All motors of a pool cleaner sit dry in one box, 3 m under water (30 kPa), closed from above by a metal lid. Take the sealing face's centre as datum, x across. Two gear motors, 42 mm thick, lie side by side with axes 99.4 mm down and 24.1 mm either side; their brackets' feet rest 111 mm down at x 76, y 14 and 34, and at the opposite points. The brackets' lower edges lie 120 mm down, at x 89 to 92, y -46 to 1, and opposite. A pump motor hangs from the lid to 76 mm down. Output shafts leave at both ends, 65 mm down, each in a 22 by 7 mm ball bearing from x 119 and two 22 by 7 mm seals from x 127; gear forces reach 131 N. An M20 socket enters one end at y 24, 23 mm down. The hull's posts hold box and lid at x ±81, y ±61. Pulleys begin at x 146, a filter bag 133 mm down. 5,000 a year.

Two motors side by side take 2 × (24.1 + 21) = 90 mm, so the box is 100 mm wide at the rim and still 96 mm at its floor after draft. It is 234 mm long and 124 mm deep inside.

Glass-filled polypropylene holds its size in water. The walls are 4 mm. Taken as a clamped strip across the 124 mm depth, a long wall sees 0.03 × 124² / (2 × 4²) = 14 MPa at 3 m.

The rim carries an O-ring groove between two thin walls, 4 mm wide and 2.3 mm deep, for 3 mm cord. Twelve screws stand round it, 54 mm apart along the sides, to keep the squeeze even.

Bearing and seals share one 22 mm seat at each end, against a shoulder at x 119. The seats are moulded undersize and then bored, since moulding alone won't hold a bearing's fit. Bosses for the brackets are tied to the walls by ribs, and a runner supports each bracket's lower edge.

The part in CadQuery (millimetres):

```python
"""Motor box. z = 0 lies 175 mm under the centre of the sealing face. The seats for bearings and seals are bored after moulding."""

import math
import cadquery as cq

WALL = 3
DRAFT = 1
PIN_DRAFT = 0.7
ST42 = (4.2, 8, 3.5, 3.4, 4.6)
PILOT, CLEAR = 3, 4
BOSS_D = 9
DRIVE_Z = 110
BOX_MOUNTS = [(x, y) for x in (81, -81) for y in (61, -61)]
CABLE_Y = 24
BOX_W, BOX_L, BOX_R, BOX_FLOOR, BOX_RIM, BOX_WALL = 234, 100, 9, 51, 175, 4  # inside, at the rim
BOX_FLANGE = 16
CORD_GROOVE = (4, 2.3)
GROOVE_WALL = 2.2
LID_SCREWS = [(s * x, s * y) for x, y in [(-108, 61), (-54, 61), (0, 61), (54, 61), (108, 61), (128, -28)] for s in (1, -1)]
BEARING_D, BEARING_W, BEARING_X, SEAL_X = 22, 7, 119, 127  # 608 bearing and 8 x 22 x 7 seals
SEAT_X = SEAL_X + 2 * BEARING_W + 0.5
MODULE = 1.5
PINION_TEETH = 18
WHEEL_TEETH = 38
CENTRES, MOTOR_SWING = MODULE * (PINION_TEETH + WHEEL_TEETH) / 2, 35
MOTOR_Y, MOTOR_Z = -CENTRES * math.sin(math.radians(MOTOR_SWING)), DRIVE_Z - CENTRES * math.cos(math.radians(MOTOR_SWING))
MOTOR_D = 42
FOOT_Z = 64
FOOT_SCREWS = [(76, 14), (76, 34)]
BRACKET_EDGE, RUNNER_X, RUNNER_Y = 55, 66, -39  # the bracket's lower edge slides in on a runner, and stands on it under the pinion
SUPPLY_Z = 152
SUPPLY_D = 20


def slope(degrees):
    return math.tan(math.radians(degrees))


def rounded(width, length, radius, z=0):
    sketch = cq.Sketch().rect(width, length).vertices().fillet(radius)
    return cq.Workplane("XY", origin=(0, 0, z)).placeSketch(sketch)


def pegs(points, d, start, end, draft=PIN_DRAFT, plane="XY"):
    """Bosses or core pins along the plane's normal: d across at start, and narrower by their draft at end."""
    length = abs(end - start)
    base, direction = cq.Vector(0, 0, start), cq.Vector(0, 0, 1 if end > start else -1)
    if draft:
        solid = cq.Solid.makeCone(d / 2, d / 2 - length * slope(draft), length, base, direction)
    else:
        solid = cq.Solid.makeCylinder(d / 2, length, base, direction)
    return cq.Workplane(plane).pushPoints(points).eachpoint(lambda at: solid.moved(at), True)


def rib(x, y, length, thickness, start, end, draft=PIN_DRAFT):
    """A drafted block along z, its root at start."""
    less = 2 * abs(end - start) * slope(draft)
    return (
        cq.Workplane("XY", origin=(x, y, start))
        .rect(length, thickness)
        .workplane(offset=end - start)
        .rect(length - less, thickness - less)
        .loft(ruled=True)
    )


def box_plan(z, out=0):
    """The inside of the motor box at height z, or a line so far outside it."""
    out -= (BOX_RIM - z) * slope(DRAFT)
    return rounded(BOX_W + 2 * out, BOX_L + 2 * out, BOX_R + out, z)


def box_x(z, out=0):
    return BOX_W / 2 + out - (BOX_RIM - z) * slope(DRAFT)


groove, deep = CORD_GROOVE
ledge, feet = BOX_RIM - deep, [(s * x, s * y) for x, y in FOOT_SCREWS for s in (1, -1)]

box = box_plan(ledge, BOX_WALL).extrude(-(ledge - BOX_FLOOR + BOX_WALL), taper=DRAFT)
box = box.union(box_plan(ledge, BOX_FLANGE).extrude(-BOX_WALL, taper=DRAFT))
for out in (0, GROOVE_WALL + groove):  # the two walls of the O-ring's groove
    box = box.union(box_plan(ledge, out + GROOVE_WALL).extrude(deep).cut(box_plan(ledge, out).extrude(deep)))
box = box.cut(box_plan(ledge).extrude(-(ledge - BOX_FLOOR), taper=DRAFT))

box = (
    box.union(pegs(LID_SCREWS, BOSS_D, ledge - 1, BOX_RIM))
    .union(pegs(LID_SCREWS, BOSS_D, ledge - 1, BOX_RIM - 17))
    .union(pegs(BOX_MOUNTS, BOSS_D, ledge - 1, BOX_RIM))
    .cut(pegs(BOX_MOUNTS, ST42[CLEAR], BOX_RIM, ledge - BOX_WALL))
)

end, back = box_x(BOX_FLOOR, 1), BOX_L / 2 + 1 - (BOX_RIM - BOX_FLOOR) * slope(DRAFT)
foot_x, foot_y = FOOT_SCREWS[0]
for s in (1, -1):
    # the runners, and ribs that tie the brackets' bosses to the walls
    for x, y, top in [*[(*p, FOOT_Z - 1) for p in FOOT_SCREWS], (RUNNER_X, RUNNER_Y, BRACKET_EDGE)]:
        box = box.union(rib(s * (x + end) / 2, s * y, end - x, WALL, BOX_FLOOR, top))
    box = box.union(rib(s * foot_x, s * (foot_y + back) / 2, WALL, back - foot_y, BOX_FLOOR, FOOT_Z - 1))
    # the motor's saddles
    box = box.union(rib(s * 5, s * MOTOR_Y, WALL, 20, BOX_FLOOR, MOTOR_Z - MOTOR_D / 2))
box = box.union(pegs(feet, BOSS_D, BOX_FLOOR, FOOT_Z))

drive = [(0, DRIVE_Z)]
for s in (1, -1):  # right and left
    box = (
        box.union(pegs(drive, BEARING_D + 2 * BOX_WALL, s * box_x(DRIVE_Z, 2), s * SEAT_X, plane="YZ"))
        .cut(pegs(drive, BEARING_D, s * SEAT_X, s * BEARING_X, 0, "YZ"))
        .cut(pegs(drive, BEARING_D + 1, s * SEAT_X, s * (SEAT_X - 2), 22, "YZ"))
        .cut(pegs(drive, BEARING_D - 4, s * BEARING_X, s * box_x(DRIVE_Z, -1), 0, "YZ"))
    )

box = (
    box.cut(pegs(LID_SCREWS, ST42[PILOT], BOX_RIM, BOX_RIM - 14))
    .cut(pegs(feet, ST42[PILOT], FOOT_Z, BOX_FLOOR))
    .cut(pegs([(CABLE_Y, SUPPLY_Z)], SUPPLY_D + 0.5, box_x(SUPPLY_Z, BOX_WALL + 1), box_x(SUPPLY_Z, -1), 0, "YZ"))
)

result = box
```
